Background: two upright plates form the cage of a quadcopter, over its circuit boards. This is the right-hand one. Positions are (y, z) in mm: y aft from the aircraft's centre, z up from the ground.

- Inner face 9 mm from the aircraft's middle plane.
- Feet at y = -27 on a surface at z = 39.5, and at y = 27 on one at z = 42. An M3 screw enters each from below, 11.75 mm from the middle plane, by up to 4 mm.
- M3 × 9 screws hold three cross spacers at (-21.5, 75.8), (-2.5, 73.8) and (25, 70.5).
- A 9.8 mm boss of the camera block enters at (-31.5, 50).
- The video unit's hinge bolt crosses above the plate at (-10.4, 82.8). Its washers and nut, up to 11.8 mm across, lie outward of the inner face's plane, so the top edge must pass under them.
- Boards, their nuts and screw ends fill y = -20.4 to 22.7, up to z = 65.5.
- A thin light board is bonded to the outer face.
- Load, shared with the opposite plate: 6.5 N from the video unit and 10 N from the action camera.
- Salt spray; 1,000 a year.

The loads are small, so the foot threads set the thickness. An M3 thread in the middle of a 5.5 mm plate keeps 1.25 mm of metal on each side, and it centres 11.75 mm from the aircraft's middle plane as asked. The threads are 4.8 mm deep for 4 mm of screw.

I mill the plate from 6061-T6, which holds such threads, and anodise it against salt. At 1,000 a year a casting tool would not pay.

The outline is an arch. Its opening reaches z = 66.5, clear of the screw ends at 65.5, so the cage can be lowered over finished boards. The camera block's boss gets a 10 mm hole.

Three pockets, 4 mm deep, save weight under the light board and leave a 1.5 mm skin. A 2.5 mm recess at the upper front sinks the head of the front spacer's screw. A 3 mm hole also passes through there. The outer edges have a 0.4 mm chamfer.

The part in FreeCAD (millimetres):

```python
"""Side plate right. The left one mirrored, lying flat: x runs forward from the aircraft's centre, y up from the ground, z outward from the inner face."""

import math
import FreeCAD as App
import Part
from FreeCAD import Vector

M3_CLEAR = 3.2
FLANGE_NUT_H = 6.8
HUB_H = 7
MOTOR_H = 20.2
ARM_T = 5.5
PLATE_T = 2.5
ARM_Z = FLANGE_NUT_H + HUB_H + MOTOR_H
ARM_TOP = ARM_Z + ARM_T
DECK = ARM_TOP + PLATE_T
CAGE_IN, SIDE_T = 9, 5.5
FOOT = (CAGE_IN + SIDE_T / 2, 27)
BOSS, BOSS_D = (-31.5, 50), 10
SPACERS = [(-21.5, 75.8), (-2.5, 73.8), (25, 70.5)]
LUG = (-30.5, 65)
SIDE = [(-21.5, ARM_TOP, 0), (-32.5, ARM_TOP, 0), (-39.6, 50.3, 7), (-33, 58, 5), (-34.3, 66.5, 3.2), (-29, 71.5, 6), (-23.2, 81.4, 3.6), (-16.5, 76.6, 5), (-10, 75.5, 12),
        (-3, 78.2, 8), (12, 73.8, 30), (29.7, 74.4, 4.5), (29, 64.5, 10), (35.5, DECK, 0), (23.5, DECK, 0), (23.5, 66.5, 9), (-23.5, 66.5, 8), (-23.5, 52, 10), (-21.5, 45, 10)]
SIDE_RECESS = [(-42, 61.2, 0), (-26.6, 61.2, 3.6), (-26.6, 67.2, 2), (-29, 69, 1.2), (-26, 72.6, 2), (-17.9, 72.2, 3.4), (-17.9, 86, 0), (-42, 86, 0)]
RECESS_DEPTH = 2.5
SIDE_POCKETS = [[(-16.4, 68, 1.6), (-6.4, 68, 1.6), (-6.4, 74.2, 1.6), (-16.4, 74.2, 1.6)], [(1.4, 68, 1.6), (21, 68, 1.6), (21, 72, 1.6), (1.4, 73.2, 1.6)],
                [(25, 49, 1.6), (32, 49, 1.6), (28.6, 61, 1.6), (25, 61, 1.6)]]  # under the light board
SIDE_POCKET_DEPTH = 4
SIDE_CHAMFER = 0.4
FOOT_THREAD = 4.8


def outline(corners, z=0):
    """A face at height z from corners (x, y, radius)."""
    points = [Vector(c[0], c[1], z) for c in corners]
    ends, arcs, edges = [], [], []
    for k, point in enumerate(points):
        back = (points[k - 1] - point).normalize()
        on = (points[(k + 1) % len(points)] - point).normalize()
        half, radius = back.getAngle(on) / 2, corners[k][2]
        leg = radius / math.tan(half)
        ends.append((point + back * leg, point + on * leg))
        if radius:
            middle = point + (back + on).normalize() * (radius / math.sin(half) - radius)
            arcs.append(Part.Arc(ends[-1][0], middle, ends[-1][1]).toShape())
        else:
            arcs.append(None)
    for k, (start, _) in enumerate(ends):
        assert (start - ends[k - 1][1]).dot(points[k] - points[k - 1]) > 0, f"the radii at {corners[k]} don't fit"
        edges.append(Part.LineSegment(ends[k - 1][1], start).toShape())
        if arcs[k]:
            edges.append(arcs[k])
    return Part.Face(Part.Wire(edges))


def tapped(at, toward, d, pitch, depth):
    """A blind thread with the drilled hole under it, to be subtracted."""
    core, floor = (d - pitch) / 2, depth + 1.6 * pitch
    thread = Part.makeCylinder(d / 2, depth, at, toward)
    drilled = Part.makeCylinder(core, floor - depth, at + toward * depth, toward)
    tip = Part.makeCone(core, 0, 0.364 * core, at + toward * floor, toward)
    return thread.multiFuse([drilled, tip]).removeSplitter()


FEET = [(-FOOT[1], ARM_TOP), (FOOT[1], DECK)]


def make_side_plate_left():
    """Lies flat: x runs aft, y up, z outward."""
    plate = outline(SIDE).extrude(Vector(0, 0, SIDE_T))
    plate = plate.makeChamfer(SIDE_CHAMFER, [e for e in plate.Edges if e.CenterOfMass.z > SIDE_T - 0.01])
    plate = plate.cut(outline(SIDE_RECESS, SIDE_T - RECESS_DEPTH).extrude(Vector(0, 0, RECESS_DEPTH)))
    for pocket in SIDE_POCKETS:
        plate = plate.cut(outline(pocket, SIDE_T - SIDE_POCKET_DEPTH).extrude(Vector(0, 0, SIDE_POCKET_DEPTH)))
    for (x, y), d in [(spacer, M3_CLEAR) for spacer in SPACERS] + [(LUG, 3), (BOSS, BOSS_D)]:
        plate = plate.cut(Part.makeCylinder(d / 2, SIDE_T, Vector(x, y, 0)))
    for y, z in FEET:
        plate = plate.cut(tapped(Vector(y, z, SIDE_T / 2), Vector(0, 1, 0), 3, 0.5, FOOT_THREAD))
    return plate.removeSplitter()


result = make_side_plate_left().mirror(Vector(0, 0, 0), Vector(1, 0, 0))
Part.show(result)
```
